- Top of a water jacket: it seals round a removable precursor vessel and holds it down.
- Datum: jacket axis; z = 0 is this part's underside.
- Below: stainless jacket tube, 76.1 × 1.6 mm, its end at z = 4, joined leak-tight.
- Vessel: turned neck, 65 mm across, with a 67 mm shoulder that rests at z = 19.
- The neck has a groove, 61 mm at its root and 4.15 mm wide, centred on z = 14.
- Seal: O-ring 64 × 3 mm on the neck, squeezed 20 to 28%.
- The bath's 3 bar pushes the vessel up with π/4 × 65² × 0.3 = 1.0 kN.
- Neighbouring jackets stand 120 mm apart; a wall is 80 mm from the axis.
- Fluid at −10 to 40 °C.
- The vessel comes out for service. Yearly need: 50.

One piece has to do three jobs: join the tube, seal the neck and resist 1.0 kN of lift. I mill it from 304, which welds to the tube, and turn the seal's groove.

- **Hold-down:** two M4 set screws, one from each side, reach into the neck's groove. Each carries 500 N, or 500 / 7.75 = 65 MPa across its thread core. They sit above the seal, so their threads stay dry.
- **Seal groove:** its floor is 69.7 mm across. That leaves (69.7 − 65) / 2 = 2.35 mm for a 3 mm cord, a squeeze of 22%.
- **Bore, 65.5 mm:** the neck slides through with 0.25 mm all round, and the vessel's shoulder still lands on the top face.
- **Width, 84 mm across the screws:** a 10 mm screw that reaches the groove's root ends 1.5 mm below the surface.
- **Height, 19 mm:** tube socket, seal and screws lie one above the other, with 2 mm of metal between them.

The other side measures 90 mm.

The part in build123d (millimetres):

```python
"""Jacket head. Two set screws above the seal reach into the neck's groove, and hold the vessel down against 3 bar in the bath"""

from build123d import *

CUT = Mode.SUBTRACT
SOCKET = 4
JACKET_D = 76.1
VESSEL_NECK = 65
HEAD = (84, 90, 19)


def turn(profile, mode=Mode.ADD, at=Location()):
    """Revolves (radius, z) points about z."""
    with BuildSketch(Plane(at * Plane.XZ.location)) as section:
        with BuildLine():
            Polyline(profile, close=True)
        make_face()
    revolve(section.sketch, Axis.Z.located(at), mode=mode)


def prism(outline, start, end, mode=Mode.ADD, plane=Plane.XY, radius=0):
    """Extrudes an outline between two heights over a plane."""
    with BuildSketch(plane.offset(start)) as section:
        with BuildLine():
            Polyline(outline, close=True)
        make_face()
        if radius:
            fillet(section.vertices(), radius)
    extrude(section.sketch, end - start, dir=plane.z_dir, mode=mode)


def block(x0, x1, y0, y1, z0, z1, mode=Mode.ADD, radius=0, plane=Plane.XY):
    prism([(x0, y0), (x1, y0), (x1, y1), (x0, y1)], z0, z1, mode, plane, radius)


def rod(d, start, end, points=((0, 0),), plane=Plane.XY, mode=Mode.ADD):
    with BuildSketch(plane.offset(start)) as section:
        with Locations(*points):
            Circle(d / 2)
    extrude(section.sketch, end - start, mode=mode)


def drill(d, start, end, points=((0, 0),), plane=Plane.XY):
    rod(d, start, end, points, plane, CUT)


def groove(inner, outer, z0, z1, at=(0, 0)):
    turn([(inner / 2, z0), (outer / 2, z0), (outer / 2, z1), (inner / 2, z1)], CUT, Pos(*at))


ALONG_X = Plane.YZ


def weld_socket(d):
    """Takes unmachined tube that is half a per cent over size."""
    return round(1.005 * d + 0.1, 1)


HEAD_BORE, BATH_SEAL_D, BATH_SEAL_Z, HEAD_SCREW_Z = VESSEL_NECK + 0.5, VESSEL_NECK + 4.7, (6, 10), 14

w, d, h = HEAD
with BuildPart() as piece:
    block(-w / 2, w / 2, -d / 2, d / 2, 0, h, radius=1)
    drill(HEAD_BORE, 0, h)
    drill(weld_socket(JACKET_D), 0, SOCKET)
    groove(VESSEL_NECK, BATH_SEAL_D, *BATH_SEAL_Z)
    drill(4, -w / 2, w / 2, [(0, HEAD_SCREW_Z)], ALONG_X)

result = piece.part
```
